The left flap of a sailplane needs its upper skin: 24 a year, outdoors in sun and rain.

The flap is 701 mm long. Its hinge axis lies 0.25 mm above the flat lower skin that will close it; measure from the axis. The wing's upper surface passes over the axis at 10.3 mm at the inboard end and 8.7 mm at the outboard end, and slopes down to a trailing edge 58 and 48 mm behind. A flat lower skin, a spar and a horn will be glued inside.

The wing's own upper skin stops 4.2 mm ahead of the axis, and a web inside the wing stands 11 mm ahead. The flap moves 5° up and 60° down. From 5° up to 15° down the gap on top must stay closed; beyond that it may open, as the flap is then a brake. At 327 mm from the inboard end a horn with a 2.9 mm clevis rises through this skin, from 3.5 mm behind the axis forward. Air load is about 24 N, spread out.

To cover the gap while it turns, the skin runs on ahead of the hinge as an arc about the axis and slides under the wing's edge. Arc and upper surface are one open curve without an undercut, so the piece can be formed from ASA sheet. I start from 1 mm and get about 0.85 mm, stiff enough for 24 N over this length once it is glued to spar and lower skin. The last 2.5 mm of the trailing edge taper to 0.3 mm; forming doesn't give that, so I sand them flat from below.

The arc's radius follows the wing's depth, about 10 mm inboard and 8.7 outboard. I trim it 7 mm ahead of the axis. It then stays under the wing's edge to 19° down at the inboard end and a little further outboard. That alone covers the gap but doesn't close it: a slit of 1.2 mm inboard and 1.3 mm outboard is left between arc and edge. So I ask the wing's designer for a strip of 0.1 mm polyester film, taped to the wing's upper skin and reaching 8 mm behind its edge. It is curved across its width, hollow side down, so that it presses on the flap from 5° up to 15° down. At 60° down the arc's edge lies 2.9 mm behind the axis at the inboard end; the strip reaches 3.8 mm behind it, and so can't drop in front of the arc and jam. It is cut out at the horn's notch, which stays open for the clevis. At 5° up the arc's edge moves to 7.6 mm, still well clear of the web at 11.

The horn gets a notch 6.4 mm wide, from 4.5 mm behind the axis through the front edge. That leaves 1.75 mm on each side of the clevis.

The part in CadQuery (millimetres):

```python
"""Flap top left. x = 0 is the inboard end, and the flap runs toward -x; y forward, z up. The hinge axis lies at y = 0, z = 0.25."""

import math
import cadquery as cq

SEAM = 0.18
WING = [  # x, leading edge, trailing edge
    (40, -12, -256),
    (400, -16, -252),
    (780, -23, -246),
    (1100, -33, -238),
    (1300, -47, -227),
    (1450, -66, -213),
    (1540, -88, -201),
    (1580, -113, -194),
    (1596, -141, -190),
    (1602, -164, -188),
]
WING_BULGE = 0.16
EDGE_LAND = 0.4
FLAP_LINE = ((76, -198), (777, -198))
FLAP_HORN_X = 403
FLAP_WIPER = 7
STRIP = 0.5
CONTROL_WALL = 0.85

(X0, Y0), (X1, _) = FLAP_LINE
SPAN = X1 - X0


def steps(a, b, count):
    return [a + (b - a) * k / count for k in range(count + 1)]


def along(rows, s):
    """The row at station s, on curves that pass through the given rows and never overshoot them."""
    k = max(min(sum(r[0] <= s for r in rows), len(rows) - 1), 1) - 1
    step = rows[k + 1][0] - rows[k][0]
    t, out = (s - rows[k][0]) / step, []
    for c in range(1, len(rows[0])):
        rate = [(rows[i + 1][c] - rows[i][c]) / (rows[i + 1][0] - rows[i][0]) for i in (max(k - 1, 0), k, min(k + 1, len(rows) - 2))]
        p, q = (2 * a * b / (a + b) * step if a * b > 0 else 0 for a, b in zip(rate, rate[1:]))
        out.append((1 + 2 * t) * (1 - t) ** 2 * rows[k][c] + t * (1 - t) ** 2 * p + t * t * (3 - 2 * t) * rows[k + 1][c] + t * t * (t - 1) * q)
    return out


def surface(s, v):
    """The height of the wing's top at station s of the flap, v forward of the hinge."""
    lead, trail = along(WING, X0 + s)
    c = (lead - Y0 - v) / (lead - trail)
    return (lead - trail) * WING_BULGE * math.sqrt(c) * (1 - c) * (1 + 0.35 * c) + EDGE_LAND * c


def form(s, t):
    """The deep skin of the flap: an arc about the hinge, and then the wing's own section."""
    lean, start, share = math.atan(surface(s, 0) - surface(s, -1)), math.radians(85), 0.3
    radius = (surface(s, 0) - STRIP / 2) * math.cos(lean)
    if t < share:
        a = start - (start + lean) * t / share
        return radius * math.sin(a), STRIP / 2 + radius * math.cos(a)
    trailing = along(WING, X0 + s)[1] - Y0
    v, f = -radius * math.sin(lean), (t - share) / (1 - share)
    first = radius * (start + lean) * (1 - share) / share
    v -= first * f + (v - trailing - first) * f * f
    return v, surface(s, v)


def sunk(s, t, depth):
    """The point that lies depth under the form's surface, in the plane of station s."""
    (u, h), (u0, h0), (u1, h1) = form(s, t), form(s, max(t - 0.001, 0)), form(s, min(t + 0.001, 1))
    if not depth:
        return u, h
    size = math.copysign(math.hypot(u1 - u0, h1 - h0), form(s, 1)[0] - form(s, 0)[0])
    nu, nh = (h1 - h0) / size, (u0 - u1) / size
    (ua, ha), (ub, hb) = form(s - 0.5, t), form(s + 0.5, t)
    depth *= min(math.hypot(1, (ub - ua) * nu + (hb - ha) * nh), 2.2)
    return u + depth * nu, h + depth * nh


def turning(test, a, b):
    """Where test turns true, between a (false) and b (true)."""
    for _ in range(24):
        a, b = (a, (a + b) / 2) if test((a + b) / 2) else ((a + b) / 2, b)
    return b


def span_of(s, depth):
    """The part of a section that still stands over the parting plane at that depth."""
    above = lambda t: sunk(s, t, depth)[1] > -1e-6
    ts = [k / 50 for k in range(51) if above(k / 50)]
    return ts[0] and turning(above, ts[0] - 0.02, ts[0]), 1 if ts[-1] == 1 else turning(above, ts[-1] + 0.02, ts[-1])


def curve(s, depth=0, count=28):
    a, b = span_of(s, depth)
    return [(u, h if h > 0.001 else 0) for u, h in (sunk(s, t, depth) for t in steps(a, b, count))]


def section(s):
    """The closed section of the skin at station s."""
    outer = [cq.Vector(s, v, h) for v, h in curve(s)]
    inner = [cq.Vector(s, max(v, 1.04 * v), h) for v, h in curve(s, CONTROL_WALL)][::-1]  # the sheet thins round the wiper
    foot = cq.Vector(s, outer[-1].y, 0)
    return cq.Wire.assembleEdges(
        [
            cq.Edge.makeSpline(outer, parameters=list(range(len(outer)))),
            cq.Edge.makeLine(outer[-1], foot),
            cq.Edge.makeLine(foot, inner[0]),
            cq.Edge.makeSpline(inner, parameters=list(range(len(inner)))),
            cq.Edge.makeLine(inner[-1], outer[0]),
        ]
    )


skin = cq.Workplane(obj=cq.Solid.makeLoft([section(s) for s in steps(0, SPAN, 12)]))

bounds = (
    cq.Workplane("XY")
    .box(SPAN + 2, FLAP_WIPER + 80, 20 - SEAM / 2, centered=False)
    .translate((-1, -80, SEAM / 2))
)

horn_notch = (
    cq.Workplane("XY")
    .box(6.4, 18.5, 20, centered=(True, False, False))
    .edges("|Z")
    .fillet(3)
    .translate((FLAP_HORN_X - X0, -4.5, 0))
)

flap_top_right = skin.intersect(bounds).cut(horn_notch)

result = flap_top_right.mirror("YZ")
```
